- Carries the two side plates of an open wafer cassette and seats it on a tool's nest. 300 a year.
- Datum: x from the centre plane, y from the front, z up from the seating face.
- Nest, to SEMI E1: a crossbar centred at y 53.98 ± 0.25, and at least 60.33 clear between the rails. Nothing may stand below z 0.
- Side plates, aluminium: they stand on top, x 43.5 to 64 on each side (to 61.5 behind y 11), y 0 to 120. Their inner front corners are bevelled from (57, 0) to (43.5, 7.8), and wafers pass there.
- M4 x 10 button heads (7.6 across, 2.2 high) come from below at x ±55, y 15, 53.98 and 110. They need at least 6 mm in the plates.
- Dowels of 4 mm stand 4 out of the plates at x ±55, y 25 and 82. They must hold the plates' spacing within 0.1 at room temperature.
- Load 16 N; 15 to 150 °C; washed in water and isopropanol.

Both plates have to stand at one height, so the base is one piece with one flat top, milled from 6061-T6 and anodised. It grows with the aluminium plates in the oven.

Two rails, 20.5 wide and 87 apart, cover the plates' footprint and follow their bevels. The crossbar is 10 wide at y 53.98, with two 3.5 mm holes, and a 14 mm bar ties the rear. Inside corners have a 4.5 mm radius for the cutter.

The thickness is 6. Counterbores 2.7 deep keep the heads 0.5 inside the seating face and leave 3.3 under them, so 6.7 of each screw reaches the plate. The dowels end 2 short of the seating face.

The screw holes are 4.5, loose enough for the dowels to do the locating. The front dowels get round 4.03 holes. The rear ones get slots 5 long, which fix x but forgive an error in dowel spacing along y. All are cut from below in one clamping.

The part in CadQuery (millimetres):

```python
"""Base."""

from math import radians, tan
import cadquery as cq

WIDTH = 128
DEPTH = 120
EDGE = 0.3  # chamfer on edges and on the mouths of holes
SIDES = (-1, 1)  # left, right
SPAN = 103  # between the floors of the wafer grooves in the two side plates
GROOVE_DEPTH = 8
INNER_X = SPAN / 2 - GROOVE_DEPTH
BASE_T = 6
BAR_Y, BAR_W = 53.98, 10
REAR_BAR_W = 14
WINDOW_R = 4.5
BAR_HOLE_D, BAR_HOLE_X = 3.5, 25  # a pair
RIB_X = WIDTH / 2 - INNER_X
RIB_CHAMFER = 0.8
FRONT_W = 7  # flat of the front edge
MOUTH_X = RIB_X - FRONT_W
BEVEL_ANGLE = 30
BEVEL_Y = MOUTH_X * tan(radians(BEVEL_ANGLE))
M4_CLEAR = 4.5
EDGE_HOLE_X = 55 - INNER_X  # base screws and dowels, from a rail's inner face
BASE_SCREW_YS = [15, BAR_Y, 110]
BASE_CBORE_D, BASE_CBORE_DEPTH = 8.5, 2.7  # heads lie under the seating face
BASE_SCREWS = [(s * (INNER_X + EDGE_HOLE_X), y) for s in SIDES for y in BASE_SCREW_YS]
DOWEL_YS = [25, 82]
DOWEL_SLIP_D, DOWEL_SLOT_L = 4.03, 5
DOWEL_HOLES = [(s * (INNER_X + EDGE_HOLE_X), DOWEL_YS[0]) for s in SIDES]
DOWEL_SLOTS = [(x, DOWEL_YS[1]) for x, _ in DOWEL_HOLES]


def nose():
    """Plan of the front of a rail, from the outer face round to the inner face."""
    return [(RIB_X, RIB_CHAMFER), (RIB_X - RIB_CHAMFER, 0), (MOUTH_X, 0), (0, BEVEL_Y)]


def base_plate():
    """Two rails, the H-bar and the rear bar."""
    bar_front, bar_back, rear = BAR_Y - BAR_W / 2, BAR_Y + BAR_W / 2, DEPTH - REAR_BAR_W
    right = [(WIDTH / 2, DEPTH), *[(INNER_X + x, y) for x, y in nose()], (INNER_X, bar_front)]
    left = [(-x, y) for x, y in reversed(right)]
    window = (
        cq.Workplane("XY")
        .center(0, (bar_back + rear) / 2)
        .rect(2 * INNER_X, rear - bar_back)
        .extrude(BASE_T)
        .edges("|Z")
        .fillet(WINDOW_R)
    )
    return (
        cq.Workplane("XY")
        .polyline(right + left)
        .close()
        .extrude(BASE_T)
        .edges("|Z")
        .filter(lambda e: abs(e.Center().y - bar_front) < 0.01)
        .fillet(WINDOW_R)
        .cut(window)
    )


base = (
    base_plate()
    .pushPoints([(-BAR_HOLE_X, BAR_Y), (BAR_HOLE_X, BAR_Y)])
    .circle(BAR_HOLE_D / 2)
    .cutBlind(BASE_T)
    .pushPoints(DOWEL_HOLES)
    .circle(DOWEL_SLIP_D / 2)
    .cutBlind(BASE_T)
    .pushPoints(DOWEL_SLOTS)
    .slot2D(DOWEL_SLOT_L, DOWEL_SLIP_D, 90)
    .cutBlind(BASE_T)
    .faces("<Z or >Z")
    .edges()
    .chamfer(EDGE)
)

# the underside, seen from below: y is reversed
underside = cq.Workplane(cq.Plane(origin=(0, 0, 0), xDir=(1, 0, 0), normal=(0, 0, -1)))
base = (
    base.copyWorkplane(underside)
    .pushPoints([(x, -y) for x, y in BASE_SCREWS])
    .cboreHole(M4_CLEAR, BASE_CBORE_D, BASE_CBORE_DEPTH)
)

result = base
```
